Design the pressure seal for a sliding brake piston. Two go in each cylinder, 200,000 a year.

Diameters are about the piston's axis, lengths from the groove wall on the dry side.

- Groove: floor 13.6 mm, width 5.3 mm. The dry-side wall reaches 20.35 mm across, the pressure-side flange 20 mm. The seal has to be stretched over that flange.
- Bore: 20.64 mm, honed, with a coned mouth 22.9 mm across through which the fitted seal must enter.
- Pressure comes from one side only: 0 to 7 MPa, proof 20 MPa. It must also seal at zero pressure.
- The piston slides 8 mm. Only a light spring of 4 to 9 N follows it, so drag must be low, and the seal must travel with the piston.
- DOT 3 or 4 brake fluid, -40 to 120 °C.

Pressure from one side and a weak spring call for lips, which press lightly at rest and harder as pressure rises. EPDM suits glycol fluid and the temperature range, and stretches over the flange.

The lips are moulded 21.64 mm across outside and 12.1 mm inside. That span of 4.77 mm works in a gap of 3.52 mm, a 26% squeeze that seals without pressure. Fitted, the outer lip grows to about 22 mm and still enters the 22.9 mm mouth.

The heel is solid, 2.4 mm long, and backs against the dry-side wall. Its 13.0 mm bore is stretched onto the 13.6 mm floor, so it grips the piston. Its 20 mm outside stays clear of the bore at rest, when only the lip drags.

The vee between the lips has a round root, 1 mm wide, to avoid a tear starting there. The total length of 4.7 mm leaves room in the groove. The mould parts at the lips' end faces, which keeps flash off the sealing bands.

The part in CadQuery (millimetres):

```python
"""Seal."""

import cadquery as cq

BORE = 20.64  # 13/16 inch, honed to Ra 0.4
EDGE = 0.4  # length of the straight band at each lip's end
SEAT_D = 13.6
SEAL_L, HEEL_L = 4.7, 2.4
HEEL_BORE, HEEL_D = SEAT_D - 0.6, 20  # stretched onto the groove's floor, it grips the piston more firmly than the bore
LIP_OUT, LIP_IN = 0.5, 0.45  # the outer lip stands beyond the bore, the inner one inside the heel
LIP_T, VEE_W = 0.9, 1

inner, outer = HEEL_BORE / 2 - LIP_IN, BORE / 2 + LIP_OUT
middle = (HEEL_BORE + HEEL_D) / 4
root = [(middle + VEE_W / 2, HEEL_L), (middle - VEE_W / 2, HEEL_L)]
half = (
    cq.Sketch()
    .polygon([
        (HEEL_BORE / 2, 0), (HEEL_D / 2, 0), (HEEL_D / 2, HEEL_L), (outer, SEAL_L - EDGE), (outer, SEAL_L),
        (outer - LIP_T, SEAL_L), *root, (inner + LIP_T, SEAL_L), (inner, SEAL_L), (inner, SEAL_L - EDGE),
        (HEEL_BORE / 2, HEEL_L), (HEEL_BORE / 2, 0),
    ])
    .vertices(cq.selectors.BoxSelector((middle - VEE_W, HEEL_L - 0.1, -1), (middle + VEE_W, HEEL_L + 0.1, 1)))
    .fillet(VEE_W / 2)
    .reset()
)

result = cq.Workplane("XZ").placeSketch(half).revolve(360, (0, 0, 0), (0, 1, 0))
```
